This beam is the rear foot of a leg trainer. It lies across the machine between two 50 mm square posts that stand on the floor, and the machine's single upright is bolted on its middle.

Measure from the middle of the beam's axis, 75 mm above the floor:

- Post centres at ±320 mm; the posts are welded to the beam's ends.
- On top, 25 mm above the axis, a welded steel pad, 130 mm long and 42 mm wide. Two M10 weld nuts, 19.6 mm over their corners, hang under it at ±52 mm.
- Two M10 bolts pass level through the beam, front to back, at ±40 mm. They clamp a flange on the front face and the upright's foot on the rear face, 50 mm apart.

With the load at the top of its travel and spare plates stored, the upright brings 7.5 kN down. Damp rooms. 1,500 a year.

The bolted faces are 50 mm apart and the pad sits 25 mm above the axis, so a 50 × 50 box fits without packing. The highest stress lies at the pad's edge, 65 mm from the middle: 3,750 N × 255 mm / 5,660 mm³ = 169 MPa with a 2 mm wall. S235 carries that.

The tube is sawn to 590 mm to fit between the posts and drilled in a jig:

- two 11 mm holes through both side walls at ±40 mm, at mid-height, where bending stress is lowest;
- two 22 mm holes in the top wall only, at ±52 mm, which let the weld nuts sink in so that the pad lies flat.

The pad covers the large holes and makes up for the wall that they remove. The side holes also vent the tube while its ends are welded shut.

The part in FreeCAD (millimetres):

```python
"""Rear foot tube."""

import FreeCAD as App
import Part
from FreeCAD import Vector

TUBE = 50
WALL = 2
M10_CLEAR = 11
HALF = TUBE / 2
TRACK = 320
FLANGE_BOLT = 40
FOOT_BOLT = 52
FOOT_BOLTS = [(0, FOOT_BOLT), (0, -FOOT_BOLT)]
NUT_HOLE = 22  # takes the weld nut under a plate
SIDES = (1, -1)


def rounded_bar(w, h, length, radius):
    bar = Part.makeBox(w, length, h, Vector(-w / 2, -length / 2, -h / 2))
    long_edges = [
        e for e in bar.Edges if abs(e.tangentAt(e.FirstParameter).y) > 0.9
    ]
    return bar.makeFillet(radius, long_edges)


def box_section(w, h, length, wall=WALL):
    outer = rounded_bar(w, h, length, 2 * wall)
    inner = rounded_bar(w - 2 * wall, h - 2 * wall, length, wall)
    return outer.cut(inner)


def make_base_cross_tube():
    flange_holes = [
        Part.makeCylinder(
            M10_CLEAR / 2, 2 * TUBE, Vector(-TUBE, s * FLANGE_BOLT, 0), Vector(1, 0, 0)
        )
        for s in SIDES
    ]
    return box_section(TUBE, TUBE, 2 * (TRACK - HALF)).cut(flange_holes)


nut_holes = [
    Part.makeCylinder(NUT_HOLE / 2, 10, Vector(x, y, HALF - 5))
    for x, y in FOOT_BOLTS
]

result = make_base_cross_tube().cut(nut_holes)
Part.show(result)
```
